This is the removable deck of a floor robot. It comes off by hand and carries 88 N, centred at x=-40; in a bump that load shoves with 240 N.

Datum: centre of the supporting frame's top face, x rearward, y right, mm.
- Frame: 3 thick, flat to 302 diameter. Central hole 36.1. Four keyholes on the diagonals: slots from radius 115.5 to 119.3, widened to 123 at the entry, which is 11 wide, for a 4 degree turn. A sprung bump, 1 high, at x -13 to -9, y=-125.
- Scanner posts, M2.5: (-27,28), (29,28), (-19,-42), (21,-42).
- Camera bracket, M3: (60,±20), (73,0).
- Users' gear: M3 on a 10 pitch.
- Keys, 2.5 proud of the frame: 33 wide at (-68,0), 14 wide at (-68,±37.5).
- Two USB-A plugs, 15.5 by 8, pass near (122,0).
- Stay behind x=-136.5, where the bumper ends its 4 mm travel. At rest it leaves room to x=-140.5, which the plate's front corners may use during the turn.

Indoor use, 3,000 a year.

The plate must hold 9 kg, yet lift off without tools. I mould it in PC-ABS as a shallow dish with a 3 mm wall. Ribs 1.5 mm thick and 5.5 mm deep stand on the frame, so the load goes straight down instead of bending the deck.

The shove gets its own feature: a 36 mm spigot with a 2 mm wall in the central hole. 240 N over about half its section, 107 mm², is 2.2 MPa. The four hooks then only hold the plate down. Each has a toe 2.1 mm thick that turns under the frame with 0.3 mm of play. A window through the deck above each toe lets the mould form it without a side core. A 4 mm boss rests behind the sprung bump.

A dish with 45 degree sides leads fingers to the keys. Holes of 3.5 mm fill the 10 mm grid wherever hooks, spigot, dish and the 18 by 28 mm lead slot leave room.

CAD program (CadQuery, mm):

```python
"""Faceplate. z = 0 is the floor, 83.5 below the frame's top face. Bearings are degrees from the front toward +y."""

import math
import cadquery as cq


def both(*points):
    """Each point and its mirror image, left side first."""
    return [(x, side * y) for x, y in points for side in (-1, 1)]


def step(point, length, angle):
    return point[0] + length * math.cos(math.radians(angle)), point[1] + length * math.sin(math.radians(angle))


def lean(height, angle):
    return height * math.tan(math.radians(angle))


WALL = 3
DRAFT, SHUT_OFF = 1, 3  # an edge along which the mould's halves shut on each other leans more
GRID, GRID_HOLE_D = 10, 3.5  # mounting grid for M3
FRAME_Z, FRAME_UNDER_Z = 83.5, 80.5
DECK_R, DECK_Z, PLATE_FOOT_R = 141, 92, 151
DECK_UNDER_Z = DECK_Z - WALL
CHORD_X, CHORD_LEAN = -136, 28  # the front edge is cut flat, and leans rearward
GRIP_FROM = 121.5  # the rim is steeper behind this bearing
RIM_MARKS = [(46.5, 55.5), (57.3, 60)]
DISH_X, DISH_W, DISH_L, DISH_Z = -68, 60, 118, 84
CABLE_SLOT_X, CABLE_SLOT = 122, (18, 28)
HOOK_R = 116
HOOK_W = 10
HOOK_Z = 78.1
DETENT = (-15, -125)
SPIGOT_D, SPIGOT_Z = 36, 79.5  # centres the faceplate, and takes the payload's shove in a bump
LIDAR_X = 1
LIDAR_POSTS = [(-28, 28), (28, 28), (-20, -42), (20, -42)]
POST_CLEAR_D = 2.8
BRACKET_SCREWS = [*both((60, 20)), (73, 0)]


def turned(profile, span=(-180, 180)):
    """A profile of (radius, z) corners revolved about z, all round or between two bearings."""
    return (
        cq.Workplane("XZ")
        .polyline(profile)
        .close()
        .revolve(span[1] - span[0], (0, 0, 0), (0, 1, 0))
        .rotate((0, 0, 0), (0, 0, 1), 180 - span[1])
    )


def drafted(outline, root, tip, draft=DRAFT):
    """An outline extruded from root down to tip, narrowing by the draft."""
    return outline.extrude(root - tip, taper=draft).mirror("XY").translate((0, 0, root))


def bores(points, d):
    """Straight holes through the deck."""
    return cq.Workplane("XY", origin=(0, 0, DECK_UNDER_Z)).pushPoints(points).circle(d / 2).extrude(WALL)


def paired(*lines):
    return [tuple((x, side * y) for x, y in line) for line in lines for side in (-1, 1)]


def ahead_of(x, z, angle):
    """All that lies ahead of a plane through (x, z) that leans rearward by angle."""
    return (
        cq.Workplane("XZ")
        .polyline([(-300, -40), (x + lean(-40 - z, angle), -40), (x + lean(160 - z, angle), 160), (-300, 160)])
        .close()
        .extrude(300, both=True)
    )


def faceplate_body(inset):
    body = turned([(0, FRAME_Z - inset), (PLATE_FOOT_R - 1.8 * inset, FRAME_Z - inset), (PLATE_FOOT_R - 1.8 * inset, FRAME_Z + 0.6),
                   (DECK_R - 0.5 * inset, DECK_Z - inset), (0, DECK_Z - inset)])
    return body.cut(ahead_of(CHORD_X + 1.1 * inset, FRAME_Z, CHORD_LEAN))


def dish(grow):
    """A slot with 45 degree walls: a straight middle and two conical ends."""
    r, half = DISH_W / 2 + grow, (DISH_L - DISH_W) / 2
    floor_r = r - (DECK_Z - DISH_Z)
    body = (
        cq.Workplane("XZ", origin=(DISH_X, 0, 0))
        .polyline([(-r, DECK_Z), (-floor_r, DISH_Z), (floor_r, DISH_Z), (r, DECK_Z)])
        .close()
        .extrude(half, both=True)
    )
    end = turned([(0, DISH_Z), (floor_r, DISH_Z), (r, DECK_Z), (0, DECK_Z)])
    for side in (-1, 1):
        body = body.union(end.translate((DISH_X, side * half, 0)))
    return body


def hook_windows():
    outline = cq.Workplane("XY").polarArray(HOOK_R + 4.5, 45, 360, 4).rect(4.6, HOOK_W + 1.2)
    return drafted(outline, DECK_Z, FRAME_UNDER_Z - 0.3, SHUT_OFF)


def lidar_holes():
    return [(LIDAR_X + x, y) for x, y in LIDAR_POSTS]


def deck_holes():
    """The mounting grid, less the places that other features take, and the bracket's own holes."""
    own = lidar_holes() + BRACKET_SCREWS
    hooks = [step((0, 0), HOOK_R + 3, 45 + 90 * k) for k in range(4)]
    grid = [(GRID * i, GRID * j) for i in range(-12, 14) for j in range(-13, 14)]
    return BRACKET_SCREWS + [(x, y) for x, y in grid if math.hypot(x, y) < DECK_R - 6
                             and math.hypot(x - DISH_X, max(abs(y) - (DISH_L - DISH_W) / 2, 0)) > DISH_W / 2 + 5.5
                             and (abs(x - CABLE_SLOT_X) > CABLE_SLOT[0] / 2 + 4 or abs(y) > CABLE_SLOT[1] / 2 + 4)
                             and not SPIGOT_D / 2 - 4.5 < math.hypot(x, y) < SPIGOT_D / 2 + 2.5
                             and all(math.dist((x, y), p) > 6.5 for p in own) and all(math.dist((x, y), p) > 10 for p in hooks)]


def button_opening():
    """The floor of the faceplate's dish, cut back to leave a land."""
    inset = 2 * (DECK_Z - DISH_Z - 0.8)
    return (
        cq.Workplane("XY", origin=(DISH_X, 0, DISH_Z - 1))
        .slot2D(DISH_L - inset, DISH_W - inset, 90)
        .extrude(DECK_Z - DISH_Z + 1)
    )


plate = faceplate_body(0).cut(faceplate_body(WALL))
plate = plate.cut(turned(
    [(DECK_R - 0.5, DECK_Z), (PLATE_FOOT_R - 1.6, FRAME_Z + 0.6), (PLATE_FOOT_R - 1.6, FRAME_Z), (PLATE_FOOT_R + 1, FRAME_Z), (PLATE_FOOT_R + 1, DECK_Z)],
    (GRIP_FROM, 360 - GRIP_FROM)))
for start, end in RIM_MARKS:  # thumb recesses
    for span in ((start, end), (-end, -start)):
        plate = plate.cut(turned([(143.3, DECK_Z), (143.4, 89.2), (148, 85.6), (PLATE_FOOT_R, 85.6), (PLATE_FOOT_R, DECK_Z)], span))

plate = plate.union(dish(3.4)).cut(dish(0)).cut(button_opening())

rib_t = 1.5
for (x0, y0), (x1, y1) in [((-25, -125), (-25, -55)), ((-25, 45), (-25, 125)), ((5, -135), (5, 135)), ((45, -125), (45, 125)), ((95, -65), (95, 65)),
                           *paired(((-115, 65), (115, 65)), ((-75, 105), (75, 105)))]:
    outline = cq.Workplane("XY").center((x0 + x1) / 2, (y0 + y1) / 2).rect(abs(x1 - x0) or rib_t, abs(y1 - y0) or rib_t)
    plate = plate.union(drafted(outline, DECK_UNDER_Z, FRAME_Z, 0.6))

# hooks of the twist lock
hooks = cq.Workplane("XY").polarArray(HOOK_R + 3, 45, 360, 4).rect(6, HOOK_W)
plate = plate.union(drafted(hooks, DECK_UNDER_Z, HOOK_Z)).cut(hook_windows())

r, less = SPIGOT_D / 2, lean(DECK_UNDER_Z - SPIGOT_Z, 0.6)
plate = plate.union(turned([(r - 2, DECK_UNDER_Z), (r, DECK_UNDER_Z), (r - less, SPIGOT_Z + 0.8), (r - less - 0.5, SPIGOT_Z), (r - 2 + less, SPIGOT_Z)]))

detent_z = FRAME_Z + 0.2
detent = turned([(0, DECK_UNDER_Z), (2, DECK_UNDER_Z), (2 - lean(DECK_UNDER_Z - detent_z, DRAFT), detent_z), (0, detent_z)])
plate = plate.union(detent.translate((*DETENT, 0)))

cable_slot = (
    cq.Workplane("XY", origin=(CABLE_SLOT_X, 0, DECK_UNDER_Z))
    .box(*CABLE_SLOT, WALL, centered=(True, True, False))
    .edges("|Z")
    .fillet(6)
)
plate = plate.cut(cable_slot)
plate = plate.cut(bores(deck_holes(), GRID_HOLE_D))
plate = plate.cut(bores(lidar_holes(), POST_CLEAR_D))

result = plate
```
